- Connects the output of a robot's forearm reducer to the wrist fork, and carries a drive tube that runs through both.
- Datum z = 0 is the face of the reducer's carrier, 164 mm across. Twelve M8 screws come through it on a 130 mm circle and stand out 9 mm. A 10 mm dowel lies at radius 65 mm.
- The fork's face is at z = 14. It has a 100 mm centring bore, 8 mm deep, with a 94 mm cavity behind, and 28 M8 threads on a 181 mm circle.
- The tube is 25 mm in diameter and turns at 2,000 rpm. A gear on it begins at z = 43 and pushes it sideways.
- Peak torque from reducer to fork: 2,600 N m.
- Sealed and greased for life.
- Yearly need: 1,500.

Torque passes by friction. Twelve M8 at 25 kN hold 12 × 25 × 0.15 × 0.065 = 2.9 kN m, just over the peak, so they need their full preload. With 9 mm of thread that shears the nut thread at about 150 MPa, close to what cast aluminium stands. I therefore use ductile iron, sand-cast as a blank and turned all over.

The disc is 200 mm across and 17 mm thick. A 3 mm recess centres it on the carrier, and a spigot of 100 x 6 mm centres it in the fork. A radial slot lets the dowel clock it without fighting the recess.

A 62 mm neck reaches forward to z = 43, right behind the gear. It lets two 25 x 47 x 12 mm bearings sit 30 mm apart between centres, which holds the tube straight against the gear's side push. A 42 mm bore between their seats forms the shoulders.

The part in CadQuery (millimetres):

```python
"""Fork ring. z runs forward from the seat of the forearm reducer's case (A4 here); the carrier's face, z = 0 in the brief, is at z = 65."""

import cadquery as cq

BEARING_FIT = 0.01  # interference of outer rings, M7
PLAY = 0.06  # clearance of pilots
CLEARANCE = 9  # M8
LEAD = 0.5  # lead-in chamfer on every outer corner

ARM_LENGTH = 1100
CARRIER, CARRIER_FACE = 164, 65  # of the A4 reducer
DOWEL = 10
A4_SEAT_X = 718
CROSS_X = -212  # from the wrist's axis back to the shaft across the fork that the tube's gear drives
FORK_ROOT = -303
RING_FACE = FORK_ROOT - (A4_SEAT_X - ARM_LENGTH)  # along the A4 reducer
RING_BEARING = CROSS_X - 74 - (A4_SEAT_X - ARM_LENGTH)
RING_REAR_BEARING = CARRIER_FACE + 13  # the two bearings hold the drive tube straight against its gear and against whirling

RING_REAR = CARRIER_FACE - 3
RING_FRONT = RING_BEARING + 12
FLANGE, PILOT, TUBE = 200, 100 - PLAY, 62
SEAT, BORE = 47 - BEARING_FIT, 42

# (diameter, z) of the corners that are chamfered
OUTER_CORNERS = [
    (FLANGE, RING_REAR),
    (FLANGE, RING_FACE),
    (PILOT, RING_FACE + 6),
    (TUBE, RING_FRONT),
    (SEAT, RING_FRONT),
    (BORE, RING_BEARING),
    (BORE, RING_REAR_BEARING),
    (SEAT, CARRIER_FACE),
    (CARRIER, RING_REAR),
]


def is_outer_corner(edge):
    return edge.geomType() == "CIRCLE" and any(
        abs(2 * edge.radius() - d) < 1e-3 and abs(edge.Center().z - z) < 1e-3 for d, z in OUTER_CORNERS
    )


ring = (
    cq.Workplane("XZ")
    .polyline([
        (FLANGE / 2, RING_REAR),
        (FLANGE / 2, RING_FACE),
        (PILOT / 2, RING_FACE),
        (PILOT / 2, RING_FACE + 6),
        (TUBE / 2, RING_FACE + 6),
        (TUBE / 2, RING_FRONT),
        (SEAT / 2, RING_FRONT),
        (SEAT / 2, RING_BEARING),
        (BORE / 2, RING_BEARING),
        (BORE / 2, RING_REAR_BEARING),
        (SEAT / 2, RING_REAR_BEARING),
        (SEAT / 2, CARRIER_FACE),
        (CARRIER / 2, CARRIER_FACE),
        (CARRIER / 2, RING_REAR),
    ])
    .close()
    .revolve(360, (0, 0, 0), (0, 1, 0))
    .edges()
    .filter(is_outer_corner)
    .chamfer(LEAD)
)

rear = cq.Workplane("XY", origin=(0, 0, RING_REAR - 1))
through = RING_FACE - RING_REAR + 2

fork_screws = rear.polarArray(181 / 2, 0, 360, 28).circle(CLEARANCE / 2).extrude(through)
carrier_screws = rear.polarArray(130 / 2, 15, 360, 12).circle(8 / 2).extrude(through)
# It points to the axis: the pilot centres the carrier, and the dowel only clocks it.
dowel_slot = rear.center(65, 0).slot2D(DOWEL + 2, DOWEL).extrude(through)

result = ring.cut(fork_screws).cut(carrier_screws).cut(dowel_slot)
```
